Something has to keep the wheel hubs of an underwater crawler on their axles: each hub has a 32 mm end face with a 14 mm bore, and the axle ends 0.5 mm inside it with an M8 thread. The retainer goes under a button-head screw, 14 mm across and 4.4 mm high, and the two must stay inside the track's edge, 7.5 mm beyond the hub's face. The same piece should also hold a shaft in a reducer's hollow output, 25 mm bore and 45 mm outside. A wheel can push outwards with 0.7 kN in muddy fresh water. That makes 1,320 a year.

A plain thick washer does both jobs. At 32 mm it covers the hub's end face exactly and overlaps the reducer's 25 mm bore by 3.5 mm all round. The axle stops short of the hub's face, so the screw clamps the hub and not the axle's end.

The room sets the thickness: 7.5 mm less the 4.4 mm head leaves 3.1, so the cap is 3 mm. That is enough. A push of 0.7 kN shears the ring under the screw head, 14π x 3 = 132 mm², with about 5 MPa. Over the reducer's 25 mm bore the cap also bends: 700 x (12.5 - 7)/π = 1,225 N mm on a section of 2 x 11.5 x 3²/6 = 34.5 mm³ makes 36 MPa, of the 276 at which the alloy yields. The screw's own pull is the greater load there: an M8 tightened as usual pulls with some 10 kN, and would dish the cap. So the screw at the reducer is tightened to 3 N m only, with thread locker. It then pulls with about 1.9 kN, which bends the cap with about 95 MPa and still exceeds the push.

It is aluminium 6061-T6, drilled with a 9 mm hole, turned and parted off the bar, which suits this count without any tooling. The outer edge has a 1 mm chamfer where stones rub. Tumbling takes off the burrs before black anodising.

The model, in FreeCAD:

```python
"""End cap."""

import FreeCAD as App
import Part
from FreeCAD import Vector

END_CAP_D = 32
END_CAP_T = 3
CLEAR = {3: 3.4, 4: 4.5, 5: 5.5, 8: 9, 10: 11, 12: 13}

# A half section as (r, z), with the outer top corner chamfered by 1
END_CAP_SECTION = [
    (CLEAR[8] / 2, 0),
    (END_CAP_D / 2, 0),
    (END_CAP_D / 2, END_CAP_T - 1),
    (END_CAP_D / 2 - 1, END_CAP_T),
    (CLEAR[8] / 2, END_CAP_T),
]

points = [Vector(r, 0, z) for r, z in END_CAP_SECTION]
half = Part.Face(Part.makePolygon(points + points[:1]))

result = half.revolve(Vector(0, 0, 0), Vector(0, 0, 1), 360)
Part.show(result)
```
